- Left rear cover of a catheter manipulator, seen and wiped daily.
- Datum: 1 mm behind the rear face (x), middle plane (y), top of the catheter channel's surround (z).
- It meets a right half at y 0 and a nose cover further forward.
- Inside: a bearing housing and a gear wheel up to z 16 over the first 58 mm; motors out to y 80; moving motors down to z −122.
- A shaft of 32 mm leaves the rear at z −18, falling 3° on its way out.
- M4 threads from below: x 215 and 300, y 41, on a face at z −90; and x 29, y 30, z −89, leaning 3° forward on its way down.
- M3 threads in or just under a deck at z −8: x 125, y 60 and x 286, y 56.
- Plates slide at z 1 above a channel that is open to y 37 from x 132.
- A small cable holder is screwed on at x 28, y 84.
- The shop can print up to 350 mm, or buy moulds. 20 a year.

At 20 a year a mould for a body like this never pays, so the shell is sintered in nylon, then filled and painted so that it wipes clean. It ends at x 326, inside the printer's 350 mm, and stands on end to be printed.

The wall is 3 mm. The floor lies at z −135, which leaves 10 mm under the moving motors for their leads. At the rear the top rises to z 24 over the bearing housing, then falls to z 0 beside the channel, so the plates slide over it with 1 mm to spare. Below z −34 the sides lean inwards and still clear the motors.

Posts of 13 mm rise from the floor to the threads. The screw heads sit deep inside them, so short M4 screws do and none shows from the side. The rear post leans the same 3° as its thread. A 35 mm opening gives the shaft, which leans too, at least 1.2 mm all round.

Every hole through the top takes a screw. Even one open hole of 6 mm would let liquid run in when the cover is wiped.

CAD program (CadQuery, mm):

```python
"""Left shell."""

import math
import cadquery as cq

CLEAR = {2: 2.4, 2.5: 2.9, 3: 3.4, 4: 4.5, 5: 5.5, 6: 6.6, 8: 9, 10: 11, 12: 13}
CAP_HEAD = {2: 3.8, 2.5: 4.5, 3: 5.5, 4: 7, 5: 8.5, 6: 10, 8: 13, 10: 16, 12: 18}


def mirrored(half, axis=0):
    """A whole outline from its half on the positive side."""
    return [*half, *(tuple(-v if k == axis else v for k, v in enumerate(c)) for c in half[::-1] if c[axis])]


def path(corners, z=0):
    """The closed wire through corners (x, y) or (x, y, radius)."""
    ends = []
    for before, corner, after in zip([corners[-1], *corners], corners, [*corners[1:], corners[0]]):
        p = cq.Vector(corner[:2])
        u, v = (cq.Vector(before[:2]) - p).normalized(), (cq.Vector(after[:2]) - p).normalized()
        radius, half = corner[2] if len(corner) > 2 else 0, u.getAngle(v) / 2
        if radius:
            reach = radius / math.tan(half)
            middle = p + (u + v).normalized() * (radius / math.sin(half) - radius)
            ends.append((p + u * reach, middle, p + v * reach))
        else:
            ends.append((p, None, p))
    edges = []
    for (start, middle, end), (following, _, _) in zip(ends, [*ends[1:], ends[0]]):
        if middle is not None:
            edges.append(cq.Edge.makeThreePointArc(start, middle, end))
        if (following - end).Length > 1e-6:
            edges.append(cq.Edge.makeLine(end, following))
    return cq.Wire.assembleEdges(edges).moved(cq.Location(cq.Vector(0, 0, z)))


def shifted(corners, by):
    """The outline moved to its left (inward, if it runs anticlockwise), with its radii."""
    out = []
    for k, corner in enumerate(corners):
        p, before, after = (cq.Vector(c[:2]) for c in (corner, corners[k - 1], corners[(k + 1) % len(corners)]))
        u, v = (p - before).normalized(), (after - p).normalized()
        q = p + cq.Vector(-u.y - v.y, u.x + v.x) * (by / (1 + u.dot(v)))
        radius = corner[2] if len(corner) > 2 else 0
        out.append((q.x, q.y, max(radius - math.copysign(1, u.cross(v).z) * by, 0) if radius else 0))
    return out


def pad(corners, z0, z1):
    """Extrudes the outline from z0 to z1."""
    return cq.Workplane("XY").add(path(corners, z0)).toPending().extrude(z1 - z0)


def slab(x0, x1, y0, y1, z0, z1, radius=0):
    return pad([(x0, y0, radius), (x1, y0, radius), (x1, y1, radius), (x0, y1, radius)], z0, z1)


def boss(spots, d, z0, z1):
    return cq.Workplane("XY", origin=(0, 0, z0)).pushPoints(spots).circle(d / 2).extrude(z1 - z0)


def counterbore(spots, screw, z0, head_z, z1):
    """The room for screws whose heads go in at z0 and rest at head_z."""
    return boss(spots, CAP_HEAD[screw] + 1, z0, head_z).union(boss(spots, CLEAR[screw], head_z, z1))


SHELL_PLAN = mirrored([(480, 0, 130), (448, 90, 34), (338, 90, 30), (308, 104, 30), (1, 104, 28)], 1)
KEEL_PLAN, SHELL_WAIST = mirrored([(429, 0, 110), (405, 67.5, 30), (325, 67.5, 30), (295, 81.5, 30), (1, 81.5, 24)], 1), -34
SHELL_BOTTOM, RIDGE_TOP, RIM_TOP, SHELL_WALL = -135, 24, 14, 3
SHELL_SPLIT = 326  # a seam at the shoulder, for the printer's room
CHANNEL_START, CHANNEL_END, CHANNEL_HALF, DECK_TOP = 132, 456, 37, -8
DECK_SCREWS = [(125, 60)]
DECK_HOLD_SCREWS = [(286, 56)]
REAR_SCREWS, SHELL_SCREWS, HOLDER_AT = [(25, 30)], [(215, 41), (300, 41)], (28, 84)
ROLL_Z = -18
ROLL_AIM = 3
FRAME_BOTTOM = -90


def aimed(tool):
    """A tool given square to the leaning rear shaft, turned into the cover's frame."""
    return tool.rotate((0, 0, ROLL_Z), (0, 1, ROLL_Z), -ROLL_AIM)


def skin(inset):
    """The manipulator's outer body, or the room inside it."""
    hull = cq.Solid.makeLoft(
        [path(shifted(KEEL_PLAN, inset), SHELL_BOTTOM + inset), path(shifted(SHELL_PLAN, inset), SHELL_WAIST)], True
    )
    profile = [(500, 60), (-20, 60), (-20, RIDGE_TOP), (60, RIDGE_TOP, 200), (238, RIM_TOP, 25), (266, 0, 25), (500, 0)]
    above = pad(shifted(profile, -inset), -120, 120).rotate((0, 0, 0), (1, 0, 0), 90)
    body = (
        cq.Workplane(obj=hull)
        .edges("<Z")
        .fillet(16 - inset)
        .union(pad(shifted(SHELL_PLAN, inset), SHELL_WAIST, RIDGE_TOP + 10))
        .cut(above)
    )

    def on_rim(edge):
        box = edge.BoundingBox()
        across = box.ymin < -1 and box.ymax > 1 and 20 < edge.Center().x < 400
        return box.zmin > -inset - 0.01 and not across

    body = body.edges().filter(on_rim).fillet(8 - inset)
    floor = shifted([(96, -76, 22), (290, -76, 1), (290, 76, 1), (96, 76, 22)], -0.4 * inset)
    rim = shifted([(52, -98, 44), (290, -98, 1), (290, 98, 1), (52, 98, 44)], -0.4 * inset)
    recess = cq.Solid.makeLoft([path(floor, -inset), path(rim, RIDGE_TOP + 3 - inset)], True)
    return body.cut(cq.Workplane(obj=recess))


shell = skin(0).cut(skin(SHELL_WALL))

# the channel along the deck
shell = shell.union(
    slab(CHANNEL_START - SHELL_WALL, CHANNEL_END + 2, -CHANNEL_HALF - SHELL_WALL, CHANNEL_HALF + SHELL_WALL, DECK_TOP, -1, 6)
).cut(slab(CHANNEL_START, CHANNEL_END, -CHANNEL_HALF, CHANNEL_HALF, DECK_TOP, 1, 4))

# the screws of the deck, the frame and the leaning rear
deck_spots = DECK_SCREWS + DECK_HOLD_SCREWS
shell = (
    shell.union(boss(deck_spots, 11, DECK_TOP, -1))
    .cut(counterbore(deck_spots, 3, 0, -4.5, DECK_TOP))
    .union(boss(SHELL_SCREWS, 13, SHELL_BOTTOM + 2, FRAME_BOTTOM))
    .cut(counterbore(SHELL_SCREWS, 4, SHELL_BOTTOM, FRAME_BOTTOM - 4, FRAME_BOTTOM))
    .union(aimed(boss(REAR_SCREWS, 13, SHELL_BOTTOM, FRAME_BOTTOM)))
    .cut(aimed(counterbore(REAR_SCREWS, 4, SHELL_BOTTOM - 5, FRAME_BOTTOM - 4, FRAME_BOTTOM)))
)

# the opening for the rear shaft
shell = shell.cut(cq.Workplane("YZ", origin=(0, 0, ROLL_Z)).circle(35 / 2).extrude(6))

# the left half, with its holder's screw
shell = (
    shell.intersect(slab(-1, SHELL_SPLIT, 0.15, 120, SHELL_BOTTOM - 1, RIDGE_TOP + 1))
    .union(boss([HOLDER_AT], 9, RIDGE_TOP - 12, RIDGE_TOP - 2))
    .cut(boss([HOLDER_AT], 2.3, RIDGE_TOP - 10, RIDGE_TOP))
)

result = shell
```
